A rod that couples two segments of an animatronic tail ends in ball joints, and this part holds each ball off the face of its arm. The ball is 16 mm wide and is clamped by an M12 screw through ball and spacer, with 25 kN. Between its ends the rod is 18 mm thick and crosses a beam that stands 5 mm proud of the arm's face; at least 5 mm must stay free between them. The rod's design load is a push of 1.8 kN sideways on the ball. At four per figure, 160 are used a year.

Height comes first. The rod's centre lies half a ball, 8 mm, above the spacer, and its underside 9 mm below that centre. A length of 13 mm therefore leaves 13 + 8 − 9 − 5 = 7 mm over the beam. Making it longer would only add leverage on the screw.

The spacer is a plain ring, 16 mm outside with a 12.5 mm bore, about as wide as the ball's flat. That leaves only 78 mm² to carry the clamp: 25,000 / 78 = 320 MPa. The side push, 21 mm above the arm, adds about 150 MPa on one edge. Mild steel would yield, so it is 42CrMo4. The clamp stress is the larger, so the joint does not gape.

It is drilled and parted off on a lathe, tumbled and zinc plated.

The model, in FreeCAD:

```python
"""Coupling spacer."""

import FreeCAD as App
import Part
from FreeCAD import Vector

ROD_ENDS = {5: (8, 6, 16, 11.1, 27, 10, 9, 9, 5), 12: (16, 12, 30, 22.2, 50, 22, 17.5, 19, 8), 16: (21, 15, 42, 28.6, 64, 28, 22, 22, 12)}  # ISO 12240-4: ball's width, eye's width, eye, ball, length, thread, shank, flats; spacer
SPACERS = {5: 8, 12: 16, 16: 20}
COUPLING_SPACER = 13


def sleeve(outside, wall, length):
    tube = Part.makeCylinder(outside / 2, length)
    hole = Part.makeCylinder(outside / 2 - wall, length + 2, Vector(0, 0, -1))
    return tube.cut(hole)


thread = 12
length = COUPLING_SPACER

result = sleeve(SPACERS[thread], (SPACERS[thread] - thread - 0.5) / 2, length or ROD_ENDS[thread][8])
Part.show(result)
```
